- Keeps splashes and dust (IP54) out of a terminal box, between its rim and its lid.
- Rim: 64 x 98 outside, corner radius 6. The wall is 4.5 wide, 6 on the cable side, with posts about 10 across at the corners.
- The lid touches the rim metal to metal along the outermost 1.2 and leaves a gap of 0.8 inside that. Its own wall is 4.5 wide all round, with posts like the rim's.
- Four M4 screws through the posts, at ±26 across and ±43 along from the centre.
- Two tabs of the lid dip into the box's mouth, 0.3 from the end walls.
- The lid is opened for wiring and closed again several times.
- About 95 °C inside.
- Yearly need: 2,500.

Because the lid stops on metal, the gasket cannot be crushed, and soft foam will do. I choose closed-cell EPDM foam rated for 120 °C, 1.2 mm thick: in the 0.8 mm gap it is squeezed by a third, and it springs back when the lid is opened, though not fully after long heat. If half of the 0.4 mm squeeze stays as a set, the foam is still 1.0 mm thick and fills the gap again; a gasket that no longer stands proud of the lip is replaced.

Its outline is 1.8 mm inside the rim's edge, which leaves 0.6 mm to the lid's metal lip. Die-cut foam of this size varies by about 0.25 mm a side, and its holes let it shift by 0.15 mm on the screws, 0.4 mm together. With a gap of only 0.1 mm the lip could trap it and not come down on the metal. The inner edge follows a 4.5 mm wall all round, and the posts. That leaves a band 2.7 mm wide along the sides and at least 2.0 mm outside the screws.

The screw holes are 4.3 mm, close enough to the M4 screws for these to hold the gasket in place during closing. A steel-rule die cuts the whole shape in one stroke.

CAD program (OpenSCAD, mm):

```openscad
// Lid gasket.

$fn = 96;

BOX_L = 98;
BOX_W = 64;
BOX_CORNER = 6;
BOX_WALL = 4.5;
PILLAR_D = 10;
LID_SCREW_PITCH = [52, 86];
LID_LIP = 1.2;
GASKET_T = 1.2;
eps = 0.01;

function corners(across, along) =
    [for (c = [[1, 1], [-1, 1], [-1, -1], [1, -1]]) [c.x * across / 2, c.y * along / 2]];

LID_SCREWS = corners(LID_SCREW_PITCH.x, LID_SCREW_PITCH.y);

module rounded_rectangle(w, l, r) {
    offset(r = r)
        square([w - 2 * r, l - 2 * r], center = true);
}

// The inside of box, lid and gasket, between the four pillars.
module box_room(wall) {
    offset(r = 1.8) offset(delta = -1.8)
        difference() {
            square([BOX_W - 2 * wall, BOX_L - 2 * wall], center = true);
            for (p = LID_SCREWS)
                translate([p.x + sign(p.x) * PILLAR_D / 2, p.y + sign(p.y) * PILLAR_D / 2])
                    rounded_rectangle(2 * PILLAR_D, 2 * PILLAR_D, PILLAR_D / 2 - 2);
        }
}

module box_outline(inset) {
    rounded_rectangle(BOX_W - 2 * inset, BOX_L - 2 * inset, BOX_CORNER - inset);
}

module lid_gasket_sheet() {
    difference() {
        box_outline(LID_LIP + 0.6);  // clear of the lip, for the die's scatter and the play on the screws
        box_room(BOX_WALL);
        for (p = LID_SCREWS)
            translate(p) circle(d = 4.3);
    }
}

linear_extrude(GASKET_T)
    lid_gasket_sheet();
```
